- A wheel arm of a small transport vehicle rocks 3 degrees each way on this part, thousands of times a day, without grease.
- It is fixed in an 8 mm steel plate with a reamed 25 mm hole and three M6 threads on a 42 mm circle. It can only be put in from the plate's inner side.
- Measured out from the plate's outer face, a 1.5 mm thrust washer comes first; then the arm's two dry bushes, bore 25 mm, reach from 1.5 to 24.5 mm with their flanges.
- Beyond them come 0.3 mm of end float, a nominal 2.5 mm of shims and a 36 mm retaining disc with a 9 mm hole.
- Worst load: 1.7 kN across the axis, acting 52 mm out from the plate, because the wheel stands outside the arm.
- Indoor dust. 600 a year.

The load hangs well outside the plate, so bending decides this pin. At the plate's face it is 1.7 kN × 52 mm, about 88 N·m, or 58 MPa in a 25 mm pin. At the relief groove beside the flange, 24 mm across and 8 mm further in, it is about 75 MPa. Tempered 42CrMo4 leaves plenty for shocks.

An 8 mm plate alone would hold a pin poorly against that moment. I give it a flange, 58 mm across and 6 thick, that lies on the plate's inner face under three countersunk M6 screws.

The pin is turned from bar, and its journal is ground to 24.96 mm, since dry bushes wear fast on a turned surface. It ends 27.3 mm out, level with the nominal shims, so the disc clamps on the pin's end and the arm keeps its float. An M8 thread, 18 mm deep, takes the disc's screw.

The part in CadQuery (millimetres):

```python
"""Pivot pin."""

import cadquery as cq

PLATE_T = 8
ARM_T = 20
ARM_GAP = 3
PIN_D = 25
BUSH_FLANGE = 1.5
PIN_FLANGE = 58
PIN_FLANGE_T = 6
PIN_PCD = 42
SHIMS, END_FLOAT = 2.5, 0.3  # the shims are chosen at assembly, 0.3 to 3.6 in all, to leave this float with any rolled and coated plates
PIN_REACH = ARM_GAP + ARM_T + BUSH_FLANGE + END_FLOAT + SHIMS
TAP_DEEP = 18
CLEAR = {3: 3.4, 4: 4.5, 5: 5.5, 6: 6.6, 8: 9, 12: 13.5}  # clearance holes
SUNK = {5: 11.2, 6: 13.44, 8: 17.92}  # ISO 10642 heads


def pin_profile(stock=0):
    r, seat = PIN_D / 2 - 0.02 + stock, -PLATE_T  # 25 f7
    return [(0, PIN_REACH), (r - 1, PIN_REACH), (r, PIN_REACH - 1), (r, seat + 2), (PIN_D / 2 - 0.5, seat + 2), (PIN_D / 2 - 0.5, seat), (PIN_FLANGE / 2, seat), (PIN_FLANGE / 2, seat - PIN_FLANGE_T), (0, seat - PIN_FLANGE_T)]


pin = (
    cq.Workplane("XZ")
    .polyline(pin_profile())
    .close()
    .revolve(360, (0, 0), (0, 1))
    .faces(">Z")
    .workplane(origin=(0, 0, PIN_REACH))
    .hole(8, TAP_DEEP)
)

# countersunk from the underside of the flange, the first hole on +y
pin = (
    pin.copyWorkplane(cq.Workplane("YX", origin=(0, 0, -PLATE_T - PIN_FLANGE_T)))
    .polarArray(PIN_PCD / 2, 0, 360, 3)
    .cskHole(CLEAR[6], SUNK[6], 90)
)

result = pin
```
